- Holds the two bevel pinions that drive a crawler's left and right wheels, and sets their mesh.
- Datum: the driven axle's centreline at the crawler's centre plane; x rearward, y sideways, z up.
- Pinion axes: y = ±20, z = 0. Each runs in two bearings 17 x 30 x 7, whose front faces are at x = 25.5 and 35.5.
- Chassis floor: z = -24, with a locating recess 60 wide and 1.5 deep that starts at x = 24, and two blind M5 threads at x = 29 and 39, y = 0. Side walls at y = ±41.
- Motor plate: bears at x = 44, enters each bearing seat by 1.5, and has M3 clearance holes at y = ±36, z = ±16.
- Circuit board: underside at z = 20, M3 holes at x = 39.5, y = ±31. Its leads pass forward beneath it.
- Peak tooth force: 900 N on each pinion, at x = 19.
- Dry nitrogen inside; 150 a year.

The tooth force acts 10 mm ahead of the first bearing's centre, and the bearings are 10 mm apart, so the first one takes 900 × 20 / 10 = 1,800 N. I mill one block of 6061, 20 mm thick, that holds all four bearings.

Both 30 mm seats are bored from the rear and end at a front lip 1.45 mm thick. Foot and seats are cut in one set-up, because the foot's fit in the recess sets both meshes. The foot is 59.96 mm wide and drops 1.5 mm into the floor. Outside it the underside is relieved, so that only the foot bears. The fillet above the foot has a radius of 2.5 mm, and so ends 0.3 mm above the floor. A radius of 4.2 mm would widen the foot to 60.28 mm at floor level: it would jam in the 60 mm recess, and the bracket would stand 0.7 mm too high.

Between the seats a 10 mm web remains. Two long M5 screws go down through it, with their heads in a notch at z = 11.5, below the board. A wide, shallow notch in the top edge lets the leads through. The rear face has four M3 threads for the motor plate, and the top has two for the board.

The part in CadQuery (millimetres):

```python
"""Motor bracket."""

import math
import cadquery as cq

SIDES = (-1, 1)
SLIDE = 0.02
PITCH = {1.6: 0.35, 2: 0.4, 2.5: 0.45, 3: 0.5, 4: 0.7, 5: 0.8, 6: 1}
CLEAR = {1.6: 1.8, 2: 2.4, 2.5: 2.9, 3: 3.4, 4: 4.5, 5: 5.5, 6: 6.6}
FLOOR_Z = -24
MOTOR_Y = 20
PINION_BEARINGS_X = (25.5, 35.5)
BRACKET_X, BRACKET_TOP, BRACKET_Y, BRACKET_SCREWS_X = (24, 44), 20, 40.5, (29, 39)
FOOT_Y = 30
FOOT_Z = -25.5
FOOT_SCREW_Z = 11.5
PLATE_SCREWS = [(e * 36, s * 16) for e in SIDES for s in SIDES]
DRIVE_BOARD_SCREWS = [(39.5, s * 31) for s in SIDES]

front, back = BRACKET_X


def both_ways(*corners):
    """Corners at +u, followed by their mirror images."""
    return [*corners, *[(-u, v) for u, v in reversed(corners)]]


def notch(width, bottom, top, radius):
    """A rounded cutter along X, as long as the bracket."""
    return (
        cq.Workplane(origin=((front + back) / 2, 0, (bottom + top) / 2))
        .box(back - front, width, top - bottom)
        .edges("|X")
        .fillet(radius)
    )


def tapped(d, depth):
    """Blind thread, with the tap drill's hole under it."""
    core = d - PITCH[d]
    end = depth + 2 * PITCH[d]
    tip = end + core / 2 / math.tan(math.radians(70))
    return (
        cq.Workplane("XZ")
        .polyline([(0, 0), (d / 2, 0), (d / 2, -depth), (core / 2, -depth), (core / 2, -end), (0, -tip)])
        .close()
        .revolve(360, (0, 0), (0, 1))
        .val()
    )


plate_thread = tapped(3, 7.8)
board_thread = tapped(3, 5.2)
foot_corner_z = FLOOR_Z + 2.5

part = (
    cq.Workplane("YZ", origin=(front, 0, 0))
    .polyline(
        both_ways(
            (FOOT_Y - SLIDE, FOOT_Z),
            (FOOT_Y - SLIDE, foot_corner_z),
            (BRACKET_Y, -BRACKET_TOP),
            (BRACKET_Y, BRACKET_TOP),
        )
    )
    .close()
    .extrude(back - front)
    # the fillet ends above the floor, clear of the recess
    .edges("|X")
    .edges(cq.selectors.BoxSelector((front, -FOOT_Y, foot_corner_z - 0.5), (back, FOOT_Y, foot_corner_z + 0.5)))
    .fillet(2.5)
    # the notch in the top is room for the board's leads
    .cut(notch(42, BRACKET_TOP - 3, BRACKET_TOP + 12, 5.5))
)

# bearings 6903
part = (
    part.faces(">X")
    .workplane(origin=(back, 0, 0))
    .pushPoints([(s * MOTOR_Y, 0) for s in SIDES])
    .cskHole(30 + SLIDE, 31, 90, depth=back - PINION_BEARINGS_X[0] + 0.05)
    .faces(">X")
    .workplane(origin=(back, 0, 0))
    .pushPoints([(s * MOTOR_Y, 0) for s in SIDES])
    .hole(26.5)
)

part = (
    part.faces(">X")
    .workplane(origin=(back, 0, 0))
    .pushPoints(PLATE_SCREWS)
    .cutEach(lambda loc: plate_thread.moved(loc), True)
    .cut(notch(17.2, FOOT_SCREW_Z, BRACKET_TOP + 9, 4.2))
)

part = (
    part.faces("<Z")
    .workplane(origin=(0, 0, FOOT_Z))
    .pushPoints([(x, 0) for x in BRACKET_SCREWS_X])
    .hole(CLEAR[5])
    .faces(">Z")
    .workplane(origin=(0, 0, BRACKET_TOP))
    .pushPoints(DRIVE_BOARD_SCREWS)
    .cutEach(lambda loc: board_thread.moved(loc), True)
)

result = part
```
